Six gears turn for show in the middle of a wall clock, each on a fixed pin that you are to design. That makes 18,000 pins a year.

Datum is the floor of the ABS plate behind the gears. The plate has a 3.94 mm hole for each pin, 7 mm deep through floor and boss. On the floor lies a nylon washer, 1.6 mm thick with a 6.4 mm bore. On that runs the gear, with a 6.25 mm bore and a hub 5 mm high. The pin must keep the gear on, with 0.3 to 0.7 mm of end float. A raised ring on the gear begins 9.4 mm from the axis, and the pin should stay inside it.

The gears turn at up to 1.5 rpm and the tooth force is about 0.13 N. The pin's front end is in full view among bronze-coloured gears. It goes in from the front and is never taken out.

With a tooth force this small, strength decides nothing; the number and the look do. At 18,000 a year I cold head the pin from C10C steel, in one piece and without undercuts, and plate it with 5 µm of brass.

The shank is 6 mm, 0.25 less than the gear's bore. Its length sets the end float: 1.6 for the washer, 5 for the hub and 0.5 free, 7.1 mm in all.

Below it the tail steps down to 4 mm and is 7 mm long, the full depth of the hole. It presses in with 0.06 mm of interference, and its tapered tip finds the hole. After heading, a straight knurl is rolled on the tail, 4 mm across its crests, to help it grip as the ABS creeps. The program draws the tail plain. The step leaves a 1 mm shoulder that stops on the floor, so the float doesn't depend on how hard the pin is pressed.

The head is a low dome, 13.5 mm across and 3 high. It covers the bore and stays inside the raised ring.

CAD program (CadQuery, mm):

```python
"""Gear pin. The tail's knurl isn't drawn."""

import math

import cadquery as cq

WASHER_T = 1.6
HUB_H = 5
END_FLOAT = 0.5
PIN_D = 6
PIN_HEAD = 13.5
PIN_HEAD_H = 3
TAIL_D = 4
TAIL_L = 7
PIN_L = WASHER_T + HUB_H + END_FLOAT


def dome_point(r, height, x):
    """Height at x above the foot of a dome of radius r."""
    ball = (r**2 + height**2) / 2 / height
    return height - ball + math.sqrt(ball**2 - x**2)


PIN_SECTION = [(0, -TAIL_L), (TAIL_D / 2 - 0.4, -TAIL_L), (TAIL_D / 2, 0.8 - TAIL_L), (TAIL_D / 2, 0), (PIN_D / 2, 0), (PIN_D / 2, PIN_L),
               (PIN_HEAD / 2, PIN_L), (PIN_HEAD / 2, PIN_L + 1)]

result = (
    cq.Workplane("XZ")
    .polyline(PIN_SECTION)
    .threePointArc(
        (PIN_HEAD / 4, PIN_L + 1 + dome_point(PIN_HEAD / 2, PIN_HEAD_H - 1, PIN_HEAD / 4)),
        (0, PIN_L + PIN_HEAD_H),
    )
    .close()
    .revolve(360, (0, 0, 0), (0, 1, 0))
)
```
